An energy chain follows a robot carriage along its track. The chain's upper run is pre-curved and rises when unloaded, so its moving end must hang 28.5 mm below the carriage's arm. Two of these parts set that distance.

From the middle of the chain's end bracket, the M6 screws sit 60 mm to either side, both on one line across the chain. Each passes up through the bracket and this part into the arm. The bracket's flange is 4 mm thick and only 24 mm long in the chain's direction.

The hanging run tries to tilt the bracket along the chain with up to 25 N·m, shared by the pair. Paint mist and solvent reach it. Yearly need: 400.

Both screws stand on one line, so against tilting along the chain the bracket has only the width of its footing. That makes the diameter the one real choice. At 22 mm the part nearly fills the 24 mm flange, with 1 mm to spare each side. The 25 N·m then acts on an 11 mm lever: 25 / 0.011 = 2.3 kN for the pair, or 1.1 kN on each screw, which a tightened M6 holds easily.

It is 6061-T6 round bar, sawn to 28.5 mm and drilled 6.6 mm through in a jig. Aluminium saws quickly and doesn't rust in the booth. A plastic spacer would creep under the screw and let it go slack. Both pieces should be cut to one stop, since a difference in length would hang the chain askew. Tumbling takes off the burrs, and no other finish is needed.

The model, in FreeCAD:

```python
"""Chain spacer."""

import FreeCAD as App
import Part
from FreeCAD import Vector

MOUNT_Z = 408.5  # mounting face above the floor: bed, runner blocks and carriage plate
CLEARANCE = {3: 3.4, 4: 4.5, 5: 5.5, 6: 6.6, 8: 9, 10: 11, 12: 13.5, 16: 18}

SLEEPER_T = 18
CHAIN_H = 58
CHAIN_R = 150
TRAY_T = 4
CHAIN_LOW = SLEEPER_T + TRAY_T
CHAIN_TOP = CHAIN_LOW + 2 * CHAIN_R + CHAIN_H
CAMBER_ROOM = MOUNT_Z - CHAIN_TOP  # the chain's upper end hangs on two spacers, so its upper run can rise
SPACER_D, SPACER_HOLE = 22, CLEARANCE[6]

spacer = Part.makeCylinder(SPACER_D / 2, CAMBER_ROOM)
spacer = spacer.cut(Part.makeCylinder(SPACER_HOLE / 2, CAMBER_ROOM + 2, Vector(0, 0, -1)))

result = spacer
Part.show(result)
```
